At the foot of each leg, two card bars meet the platform of a small delta robot. Design the joint between them. It must let the pair pitch and each bar swing, with all axes in one plane and no play.

Datum: the pitch axis, with x pointing outward from the platform.

- Platform: its card floor ends at x = −1.2 and you fasten to its underside. It has a slot 1.2 mm wide and 14.1 mm long, centred at x = −14.4 and parallel to the axis. It is fitted along a line 36° to its floor.
- Bars: the swing axes run outward, square to the pitch axis and to the bars, 12.5 mm either side of the centre. Each bar occupies the first 14 mm of its axis, starts 1.2 mm above it and is open at the end, with 12.1 mm flat between its inner folds, on the side that faces the other bar.

At rest the bars lean 31° outward from upright. Pitch is −50° to +70° from there, positive outward, swing ±55°. Each bar carries up to about 0.5 N. Small servos must move these joints, so they must turn easily. No jigs; 60 a year.

Creases give hinges without play, and one flat blank can hold all three. I use 0.25 mm card. Against 0.4 mm it cuts the moment of card bent past yield by (0.4/0.25)² = 2.6.

Each crease bends over 1.9 mm of unscored card. The pitch crease is 22.6 mm wide and the swing creases about 13 mm. At the 90° rest fold of a swing, the skin strains by 0.125/1.2 = 10 % and will soften, so the blank is cut from card already faced with clear polyester tape, on the underside, where no glue goes.

Between the creases lies a plate with a V-notch whose tip stops 3 mm from the pitch axis. A tongue reaches 14 mm from each axis. Two slide into the bars, guided by their folds with 0.1 mm of play. The third lies under the platform, so hanging weight presses its glue. It ends in a key 14 mm wide, turned up by 36° to enter the slot along the fitting line.

CAD program (build123d, mm):

```python
"""Wrist yoke. The origin is midway along the pitch axis, with z up along the bars at rest, so x slopes 31 degrees down from the brief's x."""

import math
from collections import namedtuple
from build123d import *

SHOULDER_R = 29
ARM_L = 100
BAR_L = 160
PAIR_W = 25  # between the two swing creases of a forearm
WRIST_R = 27
DROOP = 36  # upper arms below level
CARD = 0.4  # 300 g/m2
YOKE_CARD = 0.25  # 200 g/m2: the yokes carry 18 of the 21 working creases, which the servos must bend
STACK = (CARD + YOKE_CARD) / 2  # from the middle of a floor to that of the tongue glued on it
CREASE_R = 0.4  # inside radius of a fixed fold
GLUE = 0.04
HINGE_GAP = 1.2  # from a working crease to the link on each side of it
FLEX_L = HINGE_GAP * math.pi / 2  # the length of card that bends in a working crease
TONGUE_L, TONGUE_PLAY = 14, 0.1  # a yoke's tongue, from its crease; across the floor of its beam
LEAF_CUT = 2  # lead-in on the corners of tongues and glue flaps
TAPE = 0.12
TAPE_RAMP = 2  # over which tape steps down from a seam flap
BAR_W, BAR_H = 14, 15
BAR_SLANT = 30
BAR_LAP = 4
YOKE_NECK = 3
KEY_W = 14
KEY_L = 4
KEY_CUT = 0.5
X, Y, Z = Vector(1, 0, 0), Vector(0, 1, 0), Vector(0, 0, 1)
ARM_SPAN = Vector(ARM_L, 0, STACK).rotate(Axis.Y, DROOP)  # the elbow's crease lies in the tongue, on top of the floor
ELBOW = X * SHOULDER_R + ARM_SPAN
BAR_TILT = math.degrees(math.asin((ELBOW.X - WRIST_R) / BAR_L))  # forearms from upright
WRIST = ELBOW - Z.rotate(Axis.Y, BAR_TILT) * BAR_L
Facet = namedtuple("Facet", "corners parent bow working", defaults=(None, 0, False))
Fold = namedtuple("Fold", "parent child near far onward toward radius angle")  # near, far: its edges on parent and child
CARD_R = CREASE_R + CARD / 2
TAPE_LIFT = (CARD + TAPE) / 2


def placed(place, points):
    return [(place * Pos(point)).position for point in points]


def normal(corners):
    return (corners[1] - corners[0]).cross(corners[2] - corners[1]).normalized()


def inward(corners, at, along):
    """The way from the line through at into the facet."""
    way = sum(corners, Vector()) / len(corners) - at
    return (way - along * way.dot(along)).normalized()


def set_back(corners, at, way):
    """What is left of a facet beyond the line through at."""
    left = []
    for p, q in zip(corners, corners[1:] + corners[:1]):
        u, v = (p - at).dot(way), (q - at).dot(way)
        if u > -1e-6:
            left.append(p)
        if u * v < 0 and min(abs(u), abs(v)) > 1e-6:
            left.append(p + (q - p) * (u / (u - v)))
    return left


def creased(blank, crease_radius=CARD_R):
    """The flat panels that the folds leave of the facets, and the folds between them."""
    panels, lines, folds = [facet.corners for facet in blank], [], []
    for child, (corners, parent, bow, working) in enumerate(blank[1:], 1):
        at, along = corners[0], (corners[1] - corners[0]).normalized()
        back, on = inward(blank[parent].corners, at, along), inward(corners, at, along)
        angle = (-back).get_angle(on)
        radius = FLEX_L / math.radians(angle) if working else bow or crease_radius
        tangent = radius * math.tan(math.radians(angle / 2))
        sides = [(parent, at + back * tangent, back), (child, at + on * tangent, on)]
        for k, line, way in sides:
            panels[k] = set_back(panels[k], line, way)
        lines.append((sides, along, radius, angle))
    for sides, along, radius, angle in lines:
        (parent, _, back), (child, _, on) = sides
        spans = [sorted((p - line).dot(along) for p in panels[k] if abs((p - line).dot(way)) < 1e-5) for k, line, way in sides]
        if not blank[child].bow:  # a crease ends square, which relieves the corner
            spans = 2 * [(max(span[0] for span in spans), min(span[-1] for span in spans))]
        near, far = ([line + along * span[0], line + along * span[-1]] for (_, line, _), span in zip(sides, spans))
        folds.append(Fold(parent, child, near, far, -back, (on - back * on.dot(back)).normalized(), radius, angle))
    return panels, folds


def fold(blank, thickness=CARD, crease_radius=CARD_R, lift=Vector()):
    """Sheet features for the open part: an extruded panel for each facet, a revolved bend for each fold.
    lift: for a layer that lies on the card, the way to its middle from the first facet."""
    panels, folds = creased(blank, crease_radius)
    lifts = [lift]
    for f in folds:
        lifts.append(lifts[f.parent].rotate(Axis((0, 0, 0), f.onward.cross(f.toward)), f.angle))
    for corners, off in zip(panels, lifts):
        skin = [p + off - normal(corners) * thickness / 2 for p in corners]
        extrude(Face(Wire.make_polygon(skin)), thickness, dir=normal(corners))
    for f in folds:
        bowed, along = blank[f.child].bow, (f.near[1] - f.near[0]).normalized()
        start, end, half = f.near[0] - along * bowed, f.near[1] + along * bowed, f.toward * thickness / 2
        edge = Face(Wire.make_polygon([p + lifts[f.parent] for p in (start - half, end - half, end + half, start + half)]))
        bend = revolve(edge, Axis(start + f.toward * f.radius, f.onward.cross(f.toward)), f.angle, mode=Mode.PRIVATE)
        if bowed:  # a bow is trimmed in line with its panels
            for near, far in zip(f.near, f.far):
                bend = bend.split(Plane(near, z_dir=inward(f.near, near, (far - near).normalized())))
        add(bend)


def leaf(a, b, way, length, taper=LEAF_CUT):
    """A glue leaf on the edge a to b, which narrows toward its end."""
    cut = (b - a).normalized() * taper
    return [a, b, b - cut + way * length, a + cut + way * length]


def meet(corner, first, second, out_first, out_second):
    """Where a corner of a section goes when its two faces, running off along first and second, move outward."""
    return corner - (second * out_first + first * out_second) / first.cross(second).length


class Beam:
    """A triangular beam along x: a floor, a seam wall on +y, and on -y a roof whose flap laps over the seam wall."""

    def __init__(self, length, width, height, mouths, slants, lap, lean=0, aside=0, belly=0, bow=0):
        self.length, self.height, self.mouths, self.slants, self.lap, self.aside, self.bow = length, height, mouths, slants, lap, aside, bow
        self.wall_foot, self.roof_foot = Vector(0, width / 2), Vector(0, -width / 2)
        self.apex = Vector(0, lean, height)
        self.belly = (self.apex + self.roof_foot) / 2 + X.cross(self.apex - self.roof_foot).normalized() * belly
        self.down_wall, self.down_roof = (self.wall_foot - self.apex).normalized(), (self.belly - self.apex).normalized()
        self.out_wall = X.cross(self.down_wall)
        self.ridge = meet(self.apex, self.down_wall, self.down_roof, CARD + GLUE, 0)

    def at(self, point, x):
        return Vector(x, point.Y - self.aside * (1 - x / self.length), point.Z)

    def on_wall(self, x, z):
        return self.at(self.wall_foot + (self.apex - self.wall_foot) * (z / self.height), x)

    def edge(self, point, span=None):
        """The line along the beam through a point of its section, as far as the slanted ends and the span allow."""
        first, last = (mouth + (slant - mouth) * point.Z / self.height for mouth, slant in zip(self.mouths, self.slants))
        start, end = span or (0, self.length)
        return [self.at(point, max(first, start)), self.at(point, min(self.length - last, end))]

    def strip(self, a, b, span=None):
        return self.edge(a, span) + self.edge(b, span)[::-1]

    def blank(self, start=HINGE_GAP):
        wall_top, end = self.apex + self.down_wall * 2 * CREASE_R, self.length - HINGE_GAP
        floor = [self.at(self.wall_foot, start), self.at(self.wall_foot, end), self.at(self.roof_foot, end), self.at(self.roof_foot, start)]
        blank = [Facet(floor), Facet(self.strip(self.wall_foot, wall_top), 0)]
        if self.bow:
            blank += [Facet(self.strip(self.roof_foot, self.belly), 0), Facet(self.strip(self.belly, self.ridge), 2, self.bow)]
        else:
            blank.append(Facet(self.strip(self.roof_foot, self.ridge), 0))
        return [*blank, Facet(leaf(*self.edge(self.ridge), self.down_wall, self.lap), len(blank) - 1)]

    def tongue(self, x):
        """What slides in on the floor from the crease at x: the two folds guide its edges, and their ends stop its shoulders."""
        sides = []
        for f, foot in zip(creased(self.blank())[1], (self.wall_foot, self.roof_foot)):
            stop, other = sorted(f.near, key=lambda point: abs(point.X - x))
            along, root = (other - stop).normalized(), self.at(foot, x)
            heel = stop - f.onward * TONGUE_PLAY / 2
            tip = heel + along * (TONGUE_L - abs(stop.X - x))
            sides.append([root, root + along * (stop - root).dot(along), heel, tip - along * LEAF_CUT, tip - f.onward * LEAF_CUT])
        return [sides[0][0], *sides[1], *sides[0][:0:-1]]

    def tape(self, span, reach):
        """A strip of tape over the seam, reaching so far down each side, and over all of a bowed roof."""
        ridge = meet(self.ridge, self.down_wall, self.down_roof, TAPE_LIFT, TAPE_LIFT)
        step = self.ridge + self.out_wall * TAPE_LIFT + self.down_wall * (self.lap + GLUE)
        foot = step + self.down_wall * TAPE_RAMP - self.out_wall * (CARD + GLUE)
        path = [self.apex + self.out_wall * TAPE_LIFT + self.down_wall * reach, foot, step, ridge]
        if self.bow:
            belly = meet(self.belly, -self.down_roof, (self.roof_foot - self.belly).normalized(), TAPE_LIFT, TAPE_LIFT)
            path += [belly, belly + (self.roof_foot - self.belly) * 0.9]
        else:
            path.append(ridge + self.down_roof * reach)
        bows = [0, 0, 0, 0, self.bow + TAPE_LIFT]
        return [Facet(self.strip(a, b, span), k - 1, bows[k]) for k, (a, b) in enumerate(zip(path, path[1:]))]


BAR = Beam(BAR_L, BAR_W, BAR_H, (HINGE_GAP, HINGE_GAP), (BAR_SLANT, BAR_SLANT), BAR_LAP)


def yoke_blank(at_yoke, pitch_tongue, at_swings):
    """A swallowtail square to the forearm: a pitch crease at its back, a swing crease on each side, and a tongue beyond each.
    The tongues are the glue tabs of the leg, which is cut as five blanks, one for each link"""
    side, wing = PAIR_W / 2, PAIR_W / 2 - HINGE_GAP
    swallowtail = [(0, side), (0, -side), (BAR_W, -side), (BAR_W, -wing), (YOKE_NECK, 0), (BAR_W, wing), (BAR_W, side)]
    return [Facet([Vector(*corner) for corner in swallowtail]), Facet(placed(at_yoke.inverse(), pitch_tongue), 0, working=True),
            *(Facet(placed(at_yoke.inverse() * at, BAR.tongue(0)), 0, working=True) for at in at_swings)]


def wrist_yoke_blank():
    """Its pitch tongue lies under the platform, which presses the glue; the tip is a key, turned up in line with the upper arm."""
    left, right = (WRIST + Y * side * (PAIR_W / 2 - HINGE_GAP) for side in (1, -1))
    key = [WRIST - X * TONGUE_L + Y * side * KEY_W / 2 for side in (1, -1)]
    return [*yoke_blank(AT_WRIST, leaf(left, right, -X, TONGUE_L), AT_LOWER_SWINGS),
            Facet(placed(AT_WRIST.inverse(), leaf(*key, -X.rotate(Axis.Y, DROOP), KEY_L, KEY_CUT)), 1)]


AT_ELBOW = Pos(ELBOW) * Rot(0, BAR_TILT, 0)
AT_WRIST = Pos(WRIST) * Rot(0, BAR_TILT, 0)
AT_UPPER_SWINGS, AT_LOWER_SWINGS = ([at * Location(Plane((BAR_W / 2, side * PAIR_W / 2, 0), x_dir=along, z_dir=Y * side)) for side in (1, -1)]
                                    for at, along in ((AT_ELBOW, -Z), (AT_WRIST, Z)))

with BuildPart() as yoke:
    fold(wrist_yoke_blank(), YOKE_CARD)

result = yoke.part
```
